The vertical ball screw of a router hangs in two angular-contact bearings. This piece holds them down in their seat.

Datum: screw axis, top face of the bearings.

- The outer rings are 47 mm across with a 37 mm bore. They stand 0.4 mm out of the aluminium plate that holds them, and must be clamped by their outer rings alone.
- M5 threads in that plate lie at x ±30, y ±19.
- A shaft nut, 32 mm across, turns with the screw in the middle.
- A belt pulley, 54 mm across its flanges, runs from 12.6 mm above the datum.
- Upward thrust: 600 N when the cutter is pushed down, and up to 6 kN if the slide jams at the drive's peak.
- 100 a year.

A flat plate will do, if it is thick enough for a jam, as the last sums show. It is 78 x 56 x 8 mm, laser-cut from S355, then drilled and countersunk. At 8 mm it stays 4.6 mm below the pulley, and countersunk screws add nothing to that.

The 39 mm hole clears the turning nut by 3.5 mm all round and still covers the outer rings from 39 to 47 mm. It touches no inner ring. Because the rings stand 0.4 mm proud, the plate presses on them before it meets the plate below.

The weak section runs through the hole, where two strips of 8.5 mm remain. With 300 N on each half and a lever of 16.3 mm, 600 N gives 300 x 16.3 / 181 = 27 MPa.

At 6 kN the same sum gives 3000 x 16.3 / 181 = 270 MPa, against a yield point of 355 MPa, so the plate survives a jam at full peak. A plate of 6 mm in S235 would not: there the sum is 3000 x 16.3 / 102 = 480 MPa, twice the yield point. It would yield at 2.9 kN, less than half the thrust of a jam.

The screws can bend the plate too, as they pull its corners down toward the 0.4 mm gap. At 8 mm in S355 their total clamping force must stay well below 7.9 kN. Tighten each to 1 N m, with thread locker: that gives about 1 kN a screw, 4 kN in all.

CAD program (build123d, mm):

```python
"""Bearing retainer."""

from build123d import *

UP = (0, 0, 1)
BOTH = (1, -1)
ADD, CUT = Mode.ADD, Mode.SUBTRACT
ON_BASE = (Align.CENTER, Align.CENTER, Align.MIN)
HANGING = (Align.CENTER, Align.CENTER, Align.MAX)


def corners(x, y, about=(0, 0)):
    return [(about[0] + a * x, about[1] + b * y) for a in BOTH for b in BOTH]


CLEAR = {3: 3.4, 4: 4.5, 5: 5.5, 6: 6.6, 8: 9, 12: 13.5, 16: 17.5}
SUNK_HEAD = 2.24
THRUST_CLEAR = 39
RETAINER_W, RETAINER_D, RETAINER_T, RETAINER_HOLES = 78, 56, 8, corners(30, 19)  # so thick, and of S355, it bears the 6 kN of a jam


def frame(origin, z, x=None):
    return Plane(origin=origin, z_dir=z, x_dir=x).location


def facing(way, points):
    return [frame(p, way) for p in points]


def level(points, z):
    return [(x, y, z) for x, y in points]


def disc(d, z0, z1, mode=ADD):
    with Locations((0, 0, z0)):
        Cylinder(d / 2, z1 - z0, align=ON_BASE, mode=mode)


def holes(points, way, d, depth, lead_in=0):
    with Locations(*facing(way, points)):
        disc(d, -depth, 0, CUT)
        if lead_in:
            Cone(d / 2, d / 2 + lead_in, lead_in, align=HANGING, mode=CUT)


def countersunk(points, way, m, depth):
    holes(points, way, CLEAR[m], depth, (SUNK_HEAD * m - CLEAR[m]) / 2)


def rounded(w, h, r):
    with BuildSketch() as section:
        RectangleRounded(w, h, r)
    return section.sketch


def along_z(section, z0, z1, mode=ADD):
    extrude(Plane.XY.offset(z0) * section, z1 - z0, dir=UP, mode=mode)


with BuildPart() as plate:
    along_z(rounded(RETAINER_W, RETAINER_D, 6), 0, RETAINER_T)
    disc(THRUST_CLEAR, 0, RETAINER_T, CUT)
    countersunk(level(RETAINER_HOLES, RETAINER_T), UP, 5, RETAINER_T)

result = plate.part
```
